The arms of a waiter figure are hollow covers round a steel tube that does all the carrying. Each cover is split along the arm's upright middle plane; yours is the side to the arm's left, used on both arms, so 300 a year.

Measure from the tube's upright axis, and heights from the floor. At the top a cuff has a round plug 94 across, which reaches from 960 down to 948, under a rim 102 across. At the wrist, 320 ahead, the hand's outline is an oval 62 wide, from 892 to 945 high; its spigot, 56 wide, reaches 12 back into the forearm.

The 20 mm tube comes straight down, turns with its underside at 810, then climbs forward with its axis 865 high at 170 ahead and 896 at 255. Leave it free.

The cover should look like a smooth silver-white sleeve, and bears only its own weight and wiping.

It is a light, smooth, open half shell that only has to look right and fit two plugs. I vacuum form it in ABS and paint it silver-white. The arm's sections are ovals, widest at the split, so the half leaves its mould without undercuts.

The wall is 2.5. At the top the outside is 100 across, so the inside is 95 and leaves 0.5 round the cuff's plug for adhesive; the rim covers the edge by 1. The wrist's spigot gets the same gap. The shell stops 0.1 short of the middle plane, which leaves a 0.2 seam to fill.

From the cuff the half width shrinks from 50 to about 45 at the elbow and 31 at the wrist. The elbow's underside goes down to about 794, which clears the tube's bend, and the forearm climbs along with the tube.

CAD program (CadQuery, mm):

```python
"""Arm left half."""

import math
import cadquery as cq

SEAM = 0.1
CUFF_Z = 960
ARM_WALL = 2.5
WRIST_Y = -320
ARM_ROWS = [
    (-50, 978, 50, 978, 50), (-50, 945, 50, 945, 50), (-48, 915, 50, 895, 49), (-48, 888, 47, 843, 47), (-54, 872, 24, 806, 45),
    (-68, 868, -26, 794, 44), (-95, 873, -74, 798, 42), (-170, 895, -154, 828, 38), (-255, 924, -248, 866, 33),
    (WRIST_Y, 945, WRIST_Y, 892, 31), (WRIST_Y - 18, 950, WRIST_Y - 18, 899, 31)]


def blend(rows, count):
    """Rows on smooth curves through the given ones, which never overshoot."""
    steps = [math.hypot(b[0] - a[0], max(abs(v - u) for u, v in zip(a[1:], b[1:]))) for a, b in zip(rows, rows[1:])]
    rates = [[(v - u) / h for u, v in zip(a, b)] for a, b, h in zip(rows, rows[1:], steps)]
    slopes = [rates[0], *([2 * p * q / (p + q) if p * q > 0 else 0 for p, q in zip(a, b)] for a, b in zip(rates, rates[1:])), rates[-1]]
    out = []
    for f in (i / (count - 1) for i in range(count)):
        s, k = sum(steps) * f, 0
        while k < len(steps) - 1 and s > steps[k]:
            s, k = s - steps[k], k + 1
        t, h = s / steps[k], steps[k]
        out.append([(1 + 2 * t) * (1 - t) ** 2 * a + t * (1 - t) ** 2 * h * p + t * t * (3 - 2 * t) * b + t * t * (t - 1) * h * q
                    for a, b, p, q in zip(rows[k], rows[k + 1], slopes[k], slopes[k + 1])])
    return out


def around(count):
    """Sine and cosine at even steps round a section, none of them on a seam."""
    return [(math.sin(t), math.cos(t)) for t in (2 * math.pi * (k + 0.5) / count for k in range(count))]


def arm_section(inner_y, inner_z, outer_y, outer_z, half):
    inner, outer = cq.Vector(0, inner_y, inner_z), cq.Vector(0, outer_y, outer_z)
    return [(inner + outer) * 0.5 + (inner - outer) * (0.5 * c) + cq.Vector(half * s, 0, 0) for s, c in around(12)]


def heading(before, here, after):
    """The way that a smooth curve runs at the middle one of three points."""
    a, b = here - before, after - here
    return (a * b.Length ** 2 + b * a.Length ** 2 if a.Length and b.Length else a + b).normalized()


def loop(ring, ways):
    """A closed curve through points, in the directions given there."""
    n = len(ring)
    spans = [(p - ring[k - 1]).Length / 1.5 / (1 + math.sqrt((1 + ways[k].dot(ways[k - 1])) / 2)) for k, p in enumerate(ring)]
    return [
        cq.Edge.makeBezier([
            ring[k - 1],
            ring[k - 1] + ways[k - 1] * min(spans[k], 1.8 * spans[k - 1]),
            p - ways[k] * min(spans[k], 1.8 * spans[(k + 1) % n]),
            p])
        for k, p in enumerate(ring)]


def skin(sections, wall=0.0):
    """A solid lofted through the sections; with wall, the room that far inside it."""
    ways = [[heading(ring[k - 1], p, ring[(k + 1) % len(ring)]) for k, p in enumerate(ring)] for ring in sections]
    wires = []
    for i, ring in enumerate(sections):
        below, above, n = sections[max(i - 1, 0)], sections[min(i + 1, len(sections) - 1)], len(ring)
        up = (ring[n // 3] - ring[0]).cross(ring[2 * n // 3] - ring[0]).normalized()
        ring = [p - heading(below[k], p, above[k]).cross(ways[i][k]).normalized() * wall for k, p in enumerate(ring)]
        if i in (0, len(sections) - 1):  # the ends stay flat
            level = sum(p.dot(up) for p in ring) / n
            ring = [p + up * (level - p.dot(up)) for p in ring]
        wires.append(cq.Wire.assembleEdges(loop(ring, [
            (way + up * heading(ring[k - 1], ring[k], ring[(k + 1) % n]).dot(up)).normalized()
            for k, way in enumerate(ways[i])])))
    return cq.Solid.makeLoft(wires)


def arm_body(wall=0.0):
    return cq.Workplane(obj=skin([arm_section(*row) for row in blend(ARM_ROWS, 30)], wall))


slab = (
    cq.Workplane("XY")
    .box(100 - SEAM, 100 - WRIST_Y, CUFF_Z - SEAM - 700, centered=False)
    .translate((SEAM, WRIST_Y, 700))
)

result = arm_body().intersect(slab).cut(arm_body(ARM_WALL))
```
